A toy robot's foot hinges on its leg by one pin, hidden under a decorative cap. Measured inward from the cap's seat on the outside of the foot, the cap's hollow stem holds the pin over the first 3.7 mm, the plastic leg turns on it from 4.6 to 32.1 mm, and the foot's inner cheek grips it from 32.4 to 36.4 mm; the bores will be made to suit the pin. Weight, a child's pull on the sole and the link that levels the foot load the pin with up to 80 N square to its axis, the joint swings up to ±28° in dry rooms, and the pin goes in from outside. Yearly need: 100,000.

The joint needs a straight shaft that spans both cheeks and is smooth where the leg turns, so the pin is a 4 mm dowel, 36 mm long, knurled only over the 3.5 mm at each end that cap and cheek grip. It starts just under the cap and ends within the inner cheek.

Even if all 80 N bore on the middle of a 30 mm span, 80 x 30 / 4 = 600 N mm would give 95 MPa in a 4 mm pin, well below what soft steel bears. The mean pressure on the leg, 80 / (4 x 27.5) = 0.73 MPa, suits plastic on steel.

At this number the pin is cut from wire and its ends are formed in a header, with no turning and hardly any waste. Both ends taper to 3.2 mm over 0.4 mm, so the pin finds the far bore without shaving it. Zinc plating keeps rust away.

The model, in CadQuery:

```python
"""Ankle pin, along z from its inner end at z = 0 to its outer end at z = 36, which lies 0.1 mm inward from the cap's seat. The knurls are listed, not modelled."""

import cadquery as cq

ANKLE_PIN = 4


PINS = {"Ankle pin": (ANKLE_PIN, 36, [(0, 3.5), (32.5, 36)])}  # diameter, length, knurls


def dowel(d, length):
    return cq.Workplane("XY").circle(d / 2).extrude(length).faces("<Z or >Z").chamfer(0.1 * d)


result = dowel(*PINS["Ankle pin"][:2])
```
